Design the spinning housing of an outer-rotor drone motor. Heights are from the motor's foot.

- Magnet ring, 151.9 mm outside, bonded in from 24 to 64 mm.
- Two 6004 bearings, 42 mm outside, at 24 to 36 and 59 to 71 mm; the housing locates both outer rings.
- Windings below, between radii 52 and 69 mm, up to 67 mm high.
- Propeller cover on top at 73 mm: four M6 screws on a 42 mm square, and a 41.93 mm spigot that enters the upper bearing's seat.
- Four M6 cap screws in the motor's foot, on a 54 mm square, must be reachable from above with the motor assembled.

It turns at up to 2,400 rpm, passes 55 N m at peak from magnets to propeller, and must let cooling air through. Wet, dusty air. We make 4,000 a year.

Magnets outside, bearings inside and a web between make a spoked cup. I cast it in A356 by investment casting, which gives the openings for nothing, then turn it from both ends so that the seats run true.

The outside is 158 mm, which leaves 3 mm round the magnets. Nine cooling grooves, 0.8 mm deep, run round it. The bearing seats are bored to 41.97 mm for a press fit, with a shoulder between them from 36 to 59 mm. The web is 4 mm thick and clears the windings by 2 mm.

Between radii 32.5 and 44 mm the web is open except for eight spokes, 6 mm wide and 8 mm deep, and the edges of four screw posts. Turned by half a spoke pitch, the gaps line up with all four foot screws. At 55 N m each spoke takes about 180 N sideways, some 22 MPa. Eight 20 mm holes further out let air through. The M6 threads run 14 mm deep in posts beside the hub.

CAD program (CadQuery, mm):

```python
"""Bell."""

import cadquery as cq

BOTH = (-1, 1)
BEARING, BEARING_SEAT, BEARING_Z = (20, 42, 12), 41.97, (24, 59)  # 6004-2RS C3 in P7 seats, with retaining compound
MAGNET_R = (71.2, 73.5, 76)
MAGNET_Z = (24, 64)
BELL_R, BELL_Z, BELL_WEB, BELL_HUB, BELL_GROOVES = 79, (22, 73), 4, (19.5, 26), (9, 27, 4.4, 2, 0.8)  # count, first, pitch, width, depth
BELL_PORTS, BELL_SPOKES, BELL_VENTS = (32.5, 44), (8, 6, 8), (58, 20)  # the base's screws go in between the spokes (count, width, depth)
CLAMP_SCREW = 21
CLAMP_BOLTS = [(a * CLAMP_SCREW, b * CLAMP_SCREW) for a in BOTH for b in BOTH]

low, top = BELL_Z
(way, hub), seat, web = BELL_HUB, BEARING_SEAT / 2, top - BELL_WEB
shoulders = BEARING_Z[0] + BEARING[2], BEARING_Z[1]
(count, first, pitch, width, depth), (spokes, spoke, deep) = BELL_GROOVES, BELL_SPOKES

bell = (
    cq.Workplane("XZ")
    .polyline([
        (MAGNET_R[2], low), (BELL_R, low), (BELL_R, top), (seat, top), (seat, shoulders[1]), (way, shoulders[1]),
        (way, shoulders[0]), (seat, shoulders[0]), (seat, BEARING_Z[0]), (hub, BEARING_Z[0]), (hub, web - 1), (hub + 1, web), (MAGNET_R[1], web),
        (MAGNET_R[1], MAGNET_Z[1]), (MAGNET_R[2], MAGNET_Z[1]),
    ])
    .close()
    .revolve(360, (0, 0, 0), (0, 1, 0))
)

ports = cq.Workplane("XY", origin=(0, 0, web - 1)).circle(BELL_PORTS[1]).circle(BELL_PORTS[0]).extrude(10)
vents = (
    cq.Workplane("XY", origin=(0, 0, web - 1))
    .polarArray(BELL_VENTS[0], 180 / spokes, 360, spokes)
    .circle(BELL_VENTS[1] / 2)
    .extrude(10)
)
bell = bell.cut(ports).cut(vents)

arms = (
    cq.Workplane("XY", origin=(0, 0, top - deep))
    .polarArray((hub + BELL_PORTS[1] + 3) / 2, 0, 360, spokes)
    .rect(BELL_PORTS[1] + 5 - hub, spoke)
    .extrude(deep)
)
bosses = cq.Workplane("XY", origin=(0, 0, top - 14)).pushPoints(CLAMP_BOLTS).circle(12 / 2).extrude(14)
bell = bell.union(arms).union(bosses)

for k in range(count):
    groove = (
        cq.Workplane("XY", origin=(0, 0, first + k * pitch))
        .circle(BELL_R + 1)
        .circle(BELL_R - depth)
        .extrude(width)
    )
    bell = bell.cut(groove)

bores = cq.Workplane("XY", origin=(0, 0, top)).pushPoints(CLAMP_BOLTS).circle(6 / 2).extrude(-14)
result = bell.cut(bores)
```
